The rear of a motor housing is open so that a small sensor board can be fitted, and this part closes it. The housing's rear face is 42 mm square, with corners turned to 54 mm diameter and blended at 2.5 mm radius. It offers two M2 threads, 5 mm deep, on the horizontal centre line 17 mm to each side of the axis. The tallest part inside ends 3 mm short of the face. Nothing, screw heads included, may stand more than 2.5 mm behind the housing, and the edge must not overhang where hands reach. It should keep out fingers, wires and dust, and carries no load. Plan for 2,000 a year.

With 3 mm free inside and no load, a flat plate does the job. The 2.5 mm limit rules out screw heads on top, so the screws are countersunk, and that sets the thickness. A 4.5 mm sink over a 2.4 mm hole is 1.05 mm deep, and 2 mm sheet leaves 0.95 mm under it.

The outline repeats the housing's at 41.6 mm square, with corners on 53.6 mm and the same 2.5 mm blends. It therefore sits 0.2 mm inside the housing all round, and a small shift in the screw holes leaves no overhanging edge.

5052-H32 sheet does not rust and needs no coating. Laser cutting gives outline and holes, the sinks are drilled in a jig, and tumbling rounds the edges for the hand.

CAD program (build123d, mm):

```python
"""End cover."""

from build123d import *

CLEAR = {2: 2.4, 2.5: 2.9, 3: 3.4, 4: 4.5}
MOTOR_BLEND = 2.5
END_SIDE, END_CORNER_D, END_T = 41.6, 53.6, 2
END_SCREW_X = 17
END_SINK_D = 4.5


def pair(x, y=0):
    return [(-x, y), (x, y)]


def on(z, places, facing=1):
    """Places on the face at z; facing is the way that the face looks along Z."""
    return [Pos(x, y, z) * Rot(0, 0 if facing > 0 else 180, 0) for x, y in places]


def cropped_square(side, corner_d, z=0, blend=0.0):
    """A square whose corners are turned off."""
    with BuildSketch(Plane.XY.offset(z)) as sketch:
        Rectangle(side, side)
        Circle(corner_d / 2, mode=Mode.INTERSECT)
        if blend:
            fillet(sketch.vertices(), blend)
    return sketch.sketch


with BuildPart() as cover:
    extrude(cropped_square(END_SIDE, END_CORNER_D, blend=MOTOR_BLEND), END_T)
    with Locations(*on(END_T, pair(END_SCREW_X))):
        CounterSinkHole(CLEAR[2] / 2, END_SINK_D / 2, counter_sink_angle=90)

result = cover.part
```
